This link joins a welding robot's shoulder reducer to its elbow reducer, 590 mm above when upright, and carries peaks of 1,500 and 610 N m. Both outputs end in one plane: a 126 mm spigot with nine M10 on a 100 mm circle, and a 96 mm spigot with nine M8 on 76 mm, each with a 6 mm dowel on the same circle; the screws stand in three groups 120° apart, 25° from screw to screw, and the dowel midway between two groups. Both outputs are hollow and greased, so the link closes them and takes an M10×1 grease plug on each axis. The reducers' fixed cases end 12 mm behind that plane. From the shoulder axis, as (back, up), and that plane, the link also holds a 27 × 42 mm stop block at (−3, 484), 10 out, on two M8 24 mm apart along its length, and, 77 out, M6 harness clips at (−29, 212) and (−27.5, 232), a bracket on M6 at (56, 334) and (56, 360), and an M5 earth screw at (−30.5, 192). Its edges strike 40 mm buffers 95 behind and 77 below the shoulder axis, 32 out, and 16 behind and 129 below, 21 out. Make 600 a year.

Stiffness between the two reducers matters most, so the link is a closed box in ductile iron, cored and sand cast. At 600 a year a casting also brings hubs, pads and bosses in one piece.

The hub is 180 mm wide and the head 124 mm. The box between them has walls of 6 mm or more, except for 4.5 mm behind the type plate's recess, 3 mm between the stop screws' drilled holes and the cored room, and 2 mm between the upper tooling holes and that room. With the edge walls about 120 mm apart, 1,500 N m puts 12.5 kN into each; over 6 × 50 mm that is about 40 MPa.

Recesses 10 mm deep centre the reducer spigots and leave 2 mm to the fixed cases. The screws clamp 20 mm of iron, and their heads lie in open pockets on the outer side.

Two windows, 40 × 124 mm, in the outer face support the core and let the sand out. The sides have 1.5° of draft from a parting line near the inner face. Machining is limited to the reducer seats, stop pocket, screw bosses and a few tooling and gauge holes.

CAD program (CadQuery, mm):

```python
"""Lower arm. From the shoulder axis, J2, x points back and z up; y points out, and the plane in which both outputs end lies at y = 44. J3 is the elbow axis."""

import math
import cadquery as cq

ARM_L = 590  # J2 to J3
DRAFT = 1.5
STOCK = 2.5  # on the machined faces of castings
LEAD_IN = 0.8  # chamfer at the mouth of a fit
ZERO_D, ZERO_DEPTH = 4, 3  # zero marks: two holes across a joint take a gauge's pins when the axis stands at zero
CYCLOID_600 = dict(face=88, carrier=126, carrier_circle=100, carrier_screw=10)  # J2
CYCLOID_245 = dict(face=92, carrier=96, carrier_circle=76, carrier_screw=8)  # J3
CARRIER_RECESS, CARRIER_GRIP = 10, 20
CARRIER_ANGLES = [group + step for group in (90, 210, 330) for step in (-25, 0, 25)]
DOWEL_ANGLE = 30
STOP_W = 27
STOP_L = 42
STOP_PITCH = 24
STOP_POCKET, STOP_PLAY, STOP_THREAD = 5, 0.1, 17  # each stands in a pocket, whose flanks take the blow off its screws
J2_MOTOR_Y = -44
ARM_BOSS_Y, ARM_INNER_Y, ARM_PARTING, ARM_WALL = 34, 50, 60, 6
ARM_HUB_R, ARM_HEAD_R = 90, 62
ARM_STOP = (-3, 484)
ARM_SLOTS = ((14, 212), (20, 428))  # the core's windows in the outer face
ARM_CLIPS = ((-29, 212), (-27.5, 232))
ARM_EARTH = (-30.5, 192)
SLEEVE_SCREWS = ((56, 334), (56, 360))  # of the bracket that holds the welding sleeve behind the harness's loops
ARM_TOOLING = ((-52, 74), (58, 74), (-40, 538), (44, 538))  # holes that the fixture's screws pass
ARM_TOOLING_Y, TOOLING_SINK = (119.5, 119.5, 107.8, 107.8), 1  # their mouths in the sloping outer face are countersunk
TOOLING_D = 8
ARM_CLIP_Y = 121
J3_MOTOR_Y = -48
X = cq.Vector(1, 0, 0)
Y = cq.Vector(0, 1, 0)


def polar(r, degrees):
    return r * math.cos(math.radians(degrees)), r * math.sin(math.radians(degrees))


def on(at, way):
    """The plane through a point that faces the given way."""
    return cq.Plane(at, Y if abs(way.x) > 0.9 else X, way)


def raised(plane, height):
    """The plane moved along its normal."""
    return on(plane.toWorldCoords((0, 0, height)), plane.zDir)


def side(y):
    """Sketch plane at y, drawn in x and z."""
    return cq.Plane.named("XZ", (0, y, 0))


def across(x):
    """Sketch plane at x, drawn in y and z."""
    return cq.Plane.named("YZ", (x, 0, 0))


def spots(plane, points):
    return [plane.toWorldCoords(p) for p in points]


def circle_of(plane, d, angles):
    return spots(plane, [polar(d / 2, a) for a in angles])


def frame(u0, u1, v0, v1, r=0):
    return [(u0, v0, r), (u1, v0, r), (u1, v1, r), (u0, v1, r)]


def hub(u, v, r):
    """A circle that an outline wraps round; other nodes are corners (u, v) or (u, v, radius)."""
    return (u, v, r, True)


def rounds(nodes, inset=0):
    """An anticlockwise outline as its rounds: (start, middle, end, radius), joined by straight lines."""
    wrap = [n[2] if len(n) > 3 else 0 for n in nodes]
    heading = [math.atan2(b[1] - a[1], b[0] - a[0]) + math.asin((ra - rb) / math.dist(a[:2], b[:2]))
               for a, b, ra, rb in zip(nodes, nodes[1:] + nodes[:1], wrap, wrap[1:] + wrap[:1])]
    parts = []
    for k, node in enumerate(nodes):
        into, u, v = heading[k - 1], node[0], node[1]
        turn = (heading[k] - into) % math.tau if wrap[k] else (heading[k] - into + math.pi) % math.tau - math.pi
        r = wrap[k]
        if not r:
            r = math.copysign(node[2], turn) if len(node) > 2 else 0
            if r * turn <= inset * turn or not r:
                r = inset
            u, v = u - r * math.sin(into + turn / 2) / math.cos(turn / 2), v + r * math.cos(into + turn / 2) / math.cos(turn / 2)
        r -= inset
        parts.append((*[(u + r * math.sin(into + turn * t), v - r * math.cos(into + turn * t)) for t in (0, 0.5, 1)], r))
    return parts


def outline(plane, nodes, inset=0):
    parts = rounds(nodes, inset)
    path = cq.Workplane(plane).moveTo(*parts[0][0])
    for (start, middle, end, r), following in zip(parts, parts[1:] + parts[:1]):
        if r:
            path = path.threePointArc(middle, end)
        if math.dist(end, following[0]) > 1e-6:
            path = path.lineTo(*following[0])
    return path.close()


def lean(height, degrees=DRAFT):
    return abs(height) * math.tan(math.radians(degrees))


def turned(plane, profile):
    """Revolves a profile of (radius, height) about the plane's normal."""
    return outline(cq.Plane(plane.origin, plane.xDir, -plane.yDir), profile).revolve(360, (0, 0), (0, 1))


def prism(sketch_plane, nodes, start, end, inset=0):
    plane = sketch_plane(start)
    return outline(plane, nodes, inset).extrude((sketch_plane(end).origin - plane.origin).dot(plane.zDir))


def drafted(nodes, parting, *ends, draft=DRAFT):
    """An outline in x and z drawn with draft from its parting to one or two ends."""
    wires = [outline(side(y), nodes, lean(y - parting, draft)).val() for y in sorted({parting, *ends})]
    return cq.Workplane(obj=cq.Solid.makeLoft(wires, True))


def straight_across(edge):
    """Whether an edge is a straight line along x."""
    return edge.geomType() == "LINE" and abs(edge.tangentAt(0.5).x) >= 0.9999


THREAD_PITCH = {3: 0.5, 4: 0.7, 5: 0.8, 6: 1, 8: 1.25, 10: 1, 12: 1.75}  # M10 is the plugs' fine thread
TAP_DRILL = {3: 2.5, 4: 3.3, 5: 4.2, 6: 5, 8: 6.8, 10: 9, 12: 10.2}
CLEARANCE = {3: 3.4, 4: 4.5, 5: 5.5, 6: 6.6, 8: 9, 10: 11}
POINT, JIG_POINT = math.tan(math.radians(20)), math.tan(math.radians(31))  # of a 140 and a 118 degree drill


def pilot(d, depth, kind):
    """Diameter and full depth of the drill that goes before a tap or reamer."""
    if kind == "ream":
        return round(d - 0.2, 1), depth + 1
    return TAP_DRILL[d], depth + 3 * THREAD_PITCH[d]


def seat(at, way, d, depth=0, fit=False):
    """Cutter for a round floor; a fit has a lead-in."""
    r = d / 2
    mouth = [(r, -LEAD_IN), (r + LEAD_IN, 0), (r + LEAD_IN, 0.1)] if fit else [(r, 2 * STOCK + 1)]
    return turned(on(at, way), [(0, -depth), (r, -depth), *mouth, (0, mouth[-1][1])])


def holes(points, way, d, depth, kind="drill"):
    """Cutters for holes: drill, blind, sink, countersink, ream, tap, tap through."""
    r, floor = d / 2, [(0, -depth), (d / 2, -depth)]
    if kind in ("tap", "ream"):
        drill, full = pilot(d, depth, kind)
        floor = [(0, -full - drill / 2 * POINT), (drill / 2, -full), (drill / 2, -depth), (r, -depth)]
    elif kind == "blind":
        floor = [(0, -depth - r * JIG_POINT), (r, -depth)]
    elif kind == "countersink":
        r += depth + 0.5
    elif kind != "sink":
        floor = [(0, -depth - 1), (r, -depth - 1)]
    hole = turned(cq.Plane.named("XY"), [*floor, (r, 0.5), (0, 0.5)]).val()
    return cq.Workplane().newObject([hole.moved(cq.Location(on(p, way))) for p in points])


STOP_SCREWS = [(0, -STOP_PITCH / 2), (0, STOP_PITCH / 2)]
J2_ON_ARM = on((0, J2_MOTOR_Y, 0), Y)
J3_ON_ARM = on((0, J3_MOTOR_Y, ARM_L), Y)
ARM_OUTLINE = [hub(0, 0, ARM_HUB_R), (85, 330, 1500), hub(0, ARM_L, ARM_HEAD_R), (-37, 370, 1000)]
ARM_THICKNESS = [(20, -120), (78, -120), (121, 70, 200), (110, 300, 1500), (112, 500, 300), (92, 680), (20, 680)]  # (y, z)
ARM_STOP_FACE = on((ARM_STOP[0], ARM_INNER_Y - 1, ARM_STOP[1]), -Y)
ARM_PAD = frame(ARM_STOP[0] - 20, ARM_STOP[0] + 20, ARM_STOP[1] - 26, ARM_STOP[1] + 26, 4)  # under the stop
ARM_BOSSES, ARM_BOSS_D = [*ARM_CLIPS, *SLEEVE_SCREWS, ARM_EARTH], 21


def arm_skin():
    skin = drafted(ARM_OUTLINE, ARM_PARTING, ARM_INNER_Y, 130).intersect(prism(across, ARM_THICKNESS, -120, 120))
    skin = (
        skin.edges()
        .filter(lambda e: min(e.startPoint().y, e.endPoint().y) > ARM_PARTING + 5 and not straight_across(e))
        .fillet(10)
    )
    skin = skin.edges("<Y").fillet(4)
    for joint, gear, boss, pocket in ((J2_ON_ARM, CYCLOID_600, ARM_HUB_R - 9, 72), (J3_ON_ARM, CYCLOID_245, ARM_HEAD_R - 7, 48)):
        face = raised(joint, gear["face"] - CARRIER_RECESS)
        rise, recess, floor = ARM_INNER_Y - ARM_BOSS_Y, gear["carrier"] / 2 - STOCK, CARRIER_RECESS + CARRIER_GRIP + STOCK
        skin = skin.union(turned(face, [(0, CARRIER_RECESS - STOCK), (recess - 1, CARRIER_RECESS - STOCK, 2), (recess, -STOCK), (boss - 0.6, -STOCK), (boss, rise, 2), (boss + 2.2, rise), (boss + 2.2, rise + 1), (0, rise + 1)]))
        skin = skin.cut(turned(face, [(0, floor), (pocket, floor, 2), (pocket + 2.5, 100), (0, 100)]))  # room for the screws' heads
    skin = skin.union(drafted(ARM_PAD, ARM_INNER_Y + 1, ARM_INNER_Y - 1 - STOCK, draft=10))
    skin = skin.cut(drafted(frame(3, 34, 106, 157, 6), ARM_INNER_Y - 1, ARM_INNER_Y + 1.5, draft=30))  # type plate recess
    top = ARM_CLIP_Y + STOCK
    cone = cq.Solid.makeCone(ARM_BOSS_D / 2, 12, top - 104)
    return skin.union(cq.Workplane(side(top)).pushPoints(ARM_BOSSES).eachpoint(lambda loc: cone.moved(loc), True))


def arm_room():
    room = (
        prism(side, ARM_OUTLINE, ARM_INNER_Y + ARM_WALL, 130, inset=ARM_WALL + 1.5)
        .intersect(prism(across, ARM_THICKNESS, -120, 120, inset=ARM_WALL))
        .intersect(prism(side, frame(-120, 120, 84, ARM_L - 58), 40, 140))
    )
    room = (
        room.edges()
        .filter(lambda e: not straight_across(e) or not 90 < e.Center().z < ARM_L - 64)
        .filter(lambda e: abs(e.tangentAt(0.5).y) < 0.9)
        .fillet(4)
    )
    return (
        room.union(cq.Workplane(side(90)).pushPoints(ARM_SLOTS).slot2D(84 + 40, 40, 90).extrude(90 - 135))
        .cut(drafted(frame(ARM_STOP[0] - 23, ARM_STOP[0] + 23, ARM_STOP[1] - 31, ARM_STOP[1] + 31, 12), ARM_INNER_Y, ARM_INNER_Y + 29, draft=20))
        .cut(cq.Workplane(side(140)).pushPoints(ARM_BOSSES).circle(18 / 2).extrude(41))
    )


arm = arm_skin().cut(arm_room())
arm = arm.cut(holes(spots(side(ARM_INNER_Y), ARM_TOOLING), -Y, TOOLING_D, 72))

# Recess, screw holes, dowel hole and grease outlet for each reducer's carrier, and the face under the screws' heads
for joint, gear, boss in ((J2_ON_ARM, CYCLOID_600, 176), (J3_ON_ARM, CYCLOID_245, 122)):
    floor = raised(joint, gear["face"])
    mouth = raised(floor, -CARRIER_RECESS).origin
    circle, screw = gear["carrier_circle"], gear["carrier_screw"]
    arm = (
        arm.cut(seat(mouth, -Y, boss))
        .cut(seat(mouth, -Y, gear["carrier"], CARRIER_RECESS, True))
        .cut(holes(circle_of(floor, circle, CARRIER_ANGLES), -Y, CLEARANCE[screw], CARRIER_GRIP + STOCK))
        .cut(holes(circle_of(floor, circle, [DOWEL_ANGLE]), -Y, 6, 8.5, "ream"))
        .cut(holes([floor.origin], -Y, 10, CARRIER_GRIP + STOCK, "tap through"))
        .cut(seat(raised(floor, CARRIER_GRIP).origin, Y, circle + 2 * screw))
    )

# Pad, pocket and threads for the stop block, whose length lies along z
stop_floor = raised(ARM_STOP_FACE, -STOP_POCKET)
w, length = (STOP_W + STOP_PLAY) / 2, (STOP_L + STOP_PLAY) / 2
arm = (
    arm.cut(outline(ARM_STOP_FACE, frame(-27, 27, -33, 33, 9)).extrude(8))
    .cut(outline(stop_floor, frame(-w, w, -length, length, 4)).extrude(8))
    .cut(holes(spots(stop_floor, STOP_SCREWS), -Y, 8, STOP_THREAD, "tap"))
)

# Clips, sleeve bracket and earth
arm = (
    arm.cut(holes(spots(side(ARM_CLIP_Y + STOCK), ARM_BOSSES), Y, 24, STOCK, "sink"))
    .cut(holes(spots(side(ARM_CLIP_Y), ARM_CLIPS + SLEEVE_SCREWS), Y, 6, 12, "tap"))
    .cut(holes(spots(side(ARM_CLIP_Y), [ARM_EARTH]), Y, 5, 10, "tap"))
)

# Zero marks and the tooling holes' mouths
arm = (
    arm.cut(holes([(-ARM_HUB_R, ARM_PARTING, 0)], -X, ZERO_D, ZERO_DEPTH, "blind"))
    .cut(holes([(ARM_HEAD_R, ARM_PARTING, ARM_L)], X, ZERO_D, ZERO_DEPTH, "blind"))
    .cut(holes([(u, y, v) for (u, v), y in zip(ARM_TOOLING, ARM_TOOLING_Y)], Y, TOOLING_D, TOOLING_SINK, "countersink"))
)

result = arm
```
